This lid closes a fluid tank inside a window cleaning robot and brings its filler up to the housing's surface. The tank is filled from above and then hangs at any angle, so the joint must be tight. 40,000 a year are needed.

Positions in mm from the robot's centre on the glass (x forward, y left, z outward):

- Tank rim: ABS, 1.6 mm wall, outside x 62 to 111.5 and y 50 to 104, corner radius 4, top z 47.4.
- Housing opening: a slot 17.2 wide at z 56, 19.5 between its end centres, middle at (91.5, 67.6), long axis at −53.5°. The filler ends flush at z 56.
- Silicone plug: 12.8 wide, 2 thick, to lie flush. On the slot's axis its 9.6 mm bung sits 4 mm forward of the middle, and its 3.2 mm tether 6 mm behind. The tether's barb grips a floor 1.6 thick.
- An 8 mm breather membrane sticks on near (71, 61).

The tank is ABS and the joint must hold fluid at any angle, so the lid is moulded in ABS too and welded on. A plate of 1.6 mm follows the tank's outline. Under it runs a tongue 1 mm wide and 1.2 mm deep, 0.15 mm inside the tank's wall, which locates the lid for welding. A plate that is flat on the rim gives an ultrasonic weld no place to start, and the joint can't be relied on to be tight. So the underside has a ridge 0.4 mm high with a 60° point, all round over the middle of the tank's wall. It melts in the weld and lets the plate down on to the rim; the gap beside the tongue has room for the melt.

The neck rises from the plate to z 56. It is 17 mm wide at its foot and tapers by 1° a side to about 16.8 mm, so it passes the housing's opening with 0.2 mm a side. A recess 13.4 mm wide and 2 mm deep takes the plug flush.

The neck is hollow from below up to z 52.4. That leaves the 1.6 mm floor the tether needs, avoids a thick lump that would sink, and adds about 2 ml of room. The holes are 9 mm for the bung and 3 mm for the tether, so both grip.

A 2 mm hole at (71, 61) lets air in through the membrane.

The model, in CadQuery:

```python
"""Left tank lid."""

from math import radians, tan
import cadquery as cq

DRAFT = 1
THIN = 1.6
FILL_X, FILL_Y, FILL_ANGLE, FILL_SPAN, FILL_TOP = 91.5, 67.6, 53.5, 19.5, 56
NECK_W = 16.8
RECESS_W = 13.4
PLUG_T = 2
BUNG_AT = 4
FILL_HOLE, TETHER_AT, TETHER_D = 9, -6, 3
TANK_X = (62, 111.5)
TANK_Y = (50, 104)
TANK_RIM = 47.4
TANK_R = 4
VENT_AT = (71, 61)
VENT_HOLE = 2
RIDGE_H, RIDGE_ANGLE = 0.4, 60  # melts away in the ultrasonic weld

LENGTH, WIDTH = TANK_X[1] - TANK_X[0], TANK_Y[1] - TANK_Y[0]


def outline(inset=0):
    """The tank's outline at its rim, moved in by inset."""
    return (
        cq.Workplane("XY", origin=(sum(TANK_X) / 2, sum(TANK_Y) / 2, TANK_RIM))
        .rect(LENGTH - 2 * TANK_R, WIDTH - 2 * TANK_R)
        .offset2D(TANK_R - inset)
    )


def fill(z):
    """The filler's workplane at z; x points from the tether to the bung."""
    return cq.Workplane("XY", origin=(FILL_X, FILL_Y, z)).transformed(rotate=(0, 0, -FILL_ANGLE))


def slot(width, z0, z1):
    """A slot of this width at z0, which narrows toward z1."""
    return fill(z0).slot2D(FILL_SPAN + width, width).extrude(z1 - z0, taper=DRAFT)


inset = THIN + 0.15

# only the rim of the neck is seen
lid = outline().extrude(THIN)

# the middle of the tank's wall
r = TANK_R - THIN / 2
start = (TANK_X[1] - THIN / 2, TANK_Y[0] + TANK_R)
middle = (
    cq.Workplane("XY", origin=(0, 0, TANK_RIM))
    .moveTo(*start)
    .vLine(WIDTH - 2 * TANK_R)
    .tangentArcPoint((-r, r))
    .hLine(-(LENGTH - 2 * TANK_R))
    .tangentArcPoint((-r, -r))
    .vLine(-(WIDTH - 2 * TANK_R))
    .tangentArcPoint((r, -r))
    .hLine(LENGTH - 2 * TANK_R)
    .tangentArcPoint((r, r))
    .wire()
)

# a ridge that starts the weld; its root is sunk in the plate
half = (RIDGE_H + 0.1) * tan(radians(RIDGE_ANGLE / 2))
ridge = (
    cq.Workplane("XZ", origin=(*start, TANK_RIM))
    .polyline([(0, -RIDGE_H), (half, 0.1), (-half, 0.1)])
    .close()
    .sweep(middle)
)
lid = lid.union(ridge)

# a tongue that locates it for welding
tongue = outline(inset).extrude(-1.2).cut(outline(inset + 1).extrude(-1.2))
lid = lid.union(tongue)

lid = (
    lid.union(slot(NECK_W + 0.2, TANK_RIM + THIN, FILL_TOP))
    .cut(slot(RECESS_W, FILL_TOP, FILL_TOP - PLUG_T))
    .cut(slot(RECESS_W, TANK_RIM, FILL_TOP - PLUG_T - THIN))
)

depth = FILL_TOP - TANK_RIM
lid = (
    lid.cut(fill(TANK_RIM).center(BUNG_AT, 0).circle(FILL_HOLE / 2).extrude(depth))
    .cut(fill(TANK_RIM).center(TETHER_AT, 0).circle(TETHER_D / 2).extrude(depth))
    .cut(cq.Workplane("XY", origin=(*VENT_AT, TANK_RIM)).circle(VENT_HOLE / 2).extrude(THIN))
)

result = lid
```
